The front plate of a four-way cable junction clamps the rubber body and holds the elbows' bails, in vaults that flood. Positions are from the centre of its front face. Four 48.5 mm rubber collars pass through at 50.8 and 152.4 mm each way. Each elbow's bail, of 3 mm wire, hooks in 39 mm either side of its collar's axis and 6.5 to 9.5 mm in front of the face. M6 bolts fix the plate to the frame at 187.5 mm along and 17.5 mm across. Two parking stands bolt on with M6 at 220.5 and 275.5 mm along, 11 mm across. Rubber pads at 101.6 mm along and 16 mm across push it forward with about 300 N in all. An earth lug with a 12.2 mm spigot and the elbows' drain wires also need a place. It may extend 50 mm to each side and 30 mm back. Build quantity is 2,000 yearly.

Beside a collar hole only 40 mm of the plate's width is left. The pads put about 13 Nm there, which would be some 480 MPa in flat 2 mm sheet. Two side flanges, 21 mm deep, bring it down to about 30 MPa. They also hold the earth lug and drain wires: two 12.5 mm holes in the lower flange, two 7 mm holes in the upper.

The plate is 567 x 89 mm, long enough for both stands. The collar holes are 49 mm, a quarter of a millimetre clear all round.

The eight hook points are tabs bent up from the plate itself, so nothing is welded on. Each is 15 mm wide and 12 mm high, with a 4 mm hole 8 mm above the face. Its flat blank fits between the collar hole and the bend, with 2.5 mm relief slots at its sides.

Stainless 304 is laser cut and bent; the 12.5 mm holes lie close to a bend and are drilled afterwards.

The model, in FreeCAD:

```python
"""Main plate. z = 0 is its front face."""

import math

import FreeCAD as App
import Part
from FreeCAD import Vector

POINTS, PITCH = 4, 101.6
SPAN = (POINTS - 1) * PITCH
POINT_X = [i * PITCH - SPAN / 2 for i in range(POINTS)]
LIGHT = 2
BOLT_HOLE = 6.6
FIX_X = 187.5
FIX_Y = 17.5
PLATE_BOLTS = [(s * FIX_X, k * FIX_Y) for s in (1, -1) for k in (1, -1)]
PLATE_L, PLATE_W, PLATE_H, COLLAR_HOLE = 567, 89, 21, 49
EARTH_X, EARTH_DOWN, DRAIN_HOLE, LUG_HOLE = 220, 12, 7, 12.5
TAB_X, TAB_W, TAB_H, CORNER_R = 39, 15, 12, 2
TAB_HOLE, TAB_HOLE_Z, TAB_GAP, TAB_RELIEF = 4, 8, 2.5, 1  # bail hole and window
WINDOW_X = TAB_X + 1.5 * LIGHT + TAB_RELIEF
STAND_X = 248
STAND_PITCH = 55
STAND_ROWS = 22  # across the plate, between the two rows of a stand's bolts
STAND_BOLTS = [(s * STAND_X + k * STAND_PITCH / 2, j * STAND_ROWS / 2) for s in (1, -1) for k in (1, -1) for j in (1, -1)]

X, Y, Z = Vector(1, 0, 0), Vector(0, 1, 0), Vector(0, 0, 1)


def channel(w, h, t):
    """Section of a channel with its back on the x axis."""
    cx, cy = w / 2 - 2 * t, 2 * t  # centre of both bend radii
    sides = []
    for r in (2 * t, t):
        m = r * math.sqrt(0.5)
        left, right = Vector(-cx - r, cy, 0), Vector(cx + r, cy, 0)
        back_left, back_right = Vector(-cx, cy - r, 0), Vector(cx, cy - r, 0)
        sides.append([
            Part.LineSegment(Vector(-cx - r, h, 0), left).toShape(),
            Part.Arc(left, Vector(-cx - m, cy - m, 0), back_left).toShape(),
            Part.LineSegment(back_left, back_right).toShape(),
            Part.Arc(back_right, Vector(cx + m, cy - m, 0), right).toShape(),
            Part.LineSegment(right, Vector(cx + r, h, 0)).toShape(),
        ])
    outer, inner = sides
    right_end = Part.LineSegment(Vector(w / 2, h, 0), Vector(w / 2 - t, h, 0)).toShape()
    left_end = Part.LineSegment(Vector(t - w / 2, h, 0), Vector(-w / 2, h, 0)).toShape()
    return Part.Face(Part.Wire(outer + [right_end] + inner[::-1] + [left_end]))


def round_ends(shape, z):
    """Round the corners of the legs that end at height z."""
    corners = [e for e in shape.Edges if abs(e.CenterOfMass.z - z) < 0.01 and e.Length < LIGHT + 0.01]
    return shape.makeFillet(CORNER_R, corners)


def bail_tab():
    """A tab bent up out of the plate, at +x of a collar."""
    section = channel(2 * TAB_H, TAB_H + LIGHT, LIGHT).rotated(Vector(), X, 90)
    section.translate(Vector(TAB_X - LIGHT / 2 + TAB_H, -TAB_W / 2, -LIGHT))
    tab = round_ends(section.extrude(Y * TAB_W), TAB_H)
    tab = tab.common(Part.makeBox(WINDOW_X, TAB_W, TAB_H + LIGHT, Vector(0, -TAB_W / 2, -LIGHT)))
    return tab.cut(Part.makeCylinder(TAB_HOLE / 2, PITCH / 2, Vector(0, 0, TAB_HOLE_Z), X))


section = channel(PLATE_W, PLATE_H, LIGHT).rotated(Vector(), X, -90).rotated(Vector(), Z, 90)
section.translate(Vector(-PLATE_L / 2, 0, 0))
plate = round_ends(section.extrude(X * PLATE_L), -PLATE_H)

holes = []
window_w = TAB_W + 2 * TAB_GAP
for x in POINT_X:
    holes.append(Part.makeCylinder(COLLAR_HOLE / 2, LIGHT, Vector(x, 0, -LIGHT)))
    holes.append(Part.makeBox(2 * WINDOW_X, window_w, LIGHT, Vector(x - WINDOW_X, -window_w / 2, -LIGHT)))
for x, y in PLATE_BOLTS + STAND_BOLTS:
    holes.append(Part.makeCylinder(BOLT_HOLE / 2, LIGHT, Vector(x, y, -LIGHT)))
plate = plate.cut(holes)

tab = bail_tab()
tabs = [tab.rotated(Vector(), Z, a).translated(Vector(x, 0, 0)) for x in POINT_X for a in (0, 180)]
plate = plate.fuse(tabs).removeSplitter()

earth_holes = []
for d, side in ((DRAIN_HOLE, 1), (LUG_HOLE, -1)):
    for x in (EARTH_X, -EARTH_X):
        earth_holes.append(Part.makeCylinder(d / 2, PLATE_W / 2, Vector(x, 0, -EARTH_DOWN), Y * side))
plate = plate.cut(earth_holes)

result = plate
Part.show(result)
```
